A mobile robot's base is a channel with two upright side walls, open at the front. This part closes that end and ties the walls together. Two are needed a year.

Datum: mid-plane, front edge of the walls, floor.

- Walls: 3 mm thick, inner faces 129 mm either side of the mid-plane. Each has four holes for M4 screws, 13 mm behind the front edge, at heights 80, 125, 145 and 210. The screws go in from outside; nobody can hold a nut within.
- The two lower screws on each side also hold an arm with an anti-tip roller, 50 mm ahead of the front edge. Either roller may take 470 N upward.
- The channel's floor and its bends end at height 63; a deck lies at 234.
- Hands must reach belts and motors between heights 80 and 130, and plugs and fuses from 162 to 215. A tray's edge lies between, at 140. The tray is 2 mm thick, starts 5 mm behind the front edge and reaches 125 mm either side of the mid-plane.
- Dry indoor air; cooling air must pass.

The plate has to stiffen an open end and still let hands and air through. At two a year it is laser-cut from 2 mm 5052 sheet, bent twice and powder coated black.

The web is 257.5 mm wide over its flanges, to fit between the walls, and runs from height 68 to 228, clear of the floor's bends and the deck. The flanges reach 24 mm back. Each has four 5.4 mm holes for pressed-in M4 nuts, so every screw goes in from outside.

Two fits are close. The walls are 258 mm apart and coated too; at some 0.08 mm on each of four faces, the coats take 0.3 mm that a plate of the full 258 mm wouldn't leave. At 257.5 mm some 0.2 mm is left over, which the screws draw up. The nuts, 7.9 mm across and 2 mm high, reach in to 124.75 mm from the mid-plane, and those at 145 reach down to 141, so they would run 0.25 mm into the tray's side edges. The tray's designer is asked to cut it back 1 mm on each side, over the first 15 mm from its front edge; that leaves the nuts 0.75 mm.

The roller's 470 N acts 63 mm ahead of its two screws, which are 45 mm apart. That gives 470 × 63/45 = 658 N fore and aft on each, besides 235 N upward. The flange backs the wall there.

Two windows, 220 × 52 and 210 × 56 mm, open on the belts and on the fuses. The 32 mm bar between them lies in front of the tray's edge, where no hand needs to pass. Their corners have a 20 mm radius.

The part in FreeCAD (millimetres):

```python
"""Nose plate. Lies with y downward along the robot's height."""

import FreeCAD as App
import Part
from FreeCAD import Vector

PLATE = 3
SHEET = 2
CLINCH = {3: (4.2, 6.3, 1.5), 4: (5.4, 7.9, 2), 5: (6.4, 8.7, 2)}  # self-clinching nuts: shank, body, height
ARM_SCREWS = (80, 125)
CHASSIS_W = 264
NOSE_Y = -145
NOSE_Z, NOSE_FLANGE, NOSE_SCREWS = (68, 228), 20, (-132, (145, 210))
NOSE_WINDOWS = ((190, 210, 56), (104, 220, 52))  # z, width, height
WALL_X = CHASSIS_W / 2 - PLATE
COAT_ROOM = 0.25  # on each side, for the coats of wall and flange


def bend_radius(t):
    return 4 if t == PLATE else t


SHEET_BEND = SHEET + bend_radius(SHEET)  # from a flange's outer face to the start of its bend

low, high = (-z for z in NOSE_Z[::-1])
half_width = WALL_X - COAT_ROOM
top = SHEET_BEND + NOSE_FLANGE


def bent_block(x, bottom, height, radius):
    """A block from -x to x, as long as the plate, with its two long lower edges rounded."""
    block = Part.makeBox(2 * x, high - low, height, Vector(-x, low, bottom))
    edges = [e for e in block.Edges
             if abs(e.CenterOfMass.x) > x - 0.01 and e.CenterOfMass.z < bottom + 0.01]
    return block.makeFillet(radius, edges)


# The sheet with the two flanges that are screwed to the chassis walls
outside = bent_block(half_width, 0, top, SHEET_BEND)
inside = bent_block(half_width - SHEET, SHEET, top, bend_radius(SHEET))
part = outside.cut(inside)

# Round corners of the flanges
corners = [e for e in part.Edges
           if e.CenterOfMass.z > top - 0.01 and e.Length < SHEET + 0.01]
part = part.makeFillet(3, corners)

cutters = []
for z, width, height in NOSE_WINDOWS:  # for air, and for a hand at the plugs, fuses and belts
    window = Part.makeBox(width, height, SHEET, Vector(-width / 2, -z - height / 2, 0))
    upright = [e for e in window.Edges if abs(e.CenterOfMass.z - SHEET / 2) < 0.01]
    cutters.append(window.makeFillet(20, upright))

# Each screw hole goes through both flanges
for z in NOSE_SCREWS[1] + ARM_SCREWS:
    start = Vector(-half_width - 1, -z, NOSE_SCREWS[0] - NOSE_Y)
    cutters.append(Part.makeCylinder(CLINCH[4][0] / 2, 2 * half_width + 2, start, Vector(1, 0, 0)))

result = part.cut(cutters).removeSplitter()
Part.show(result)
```
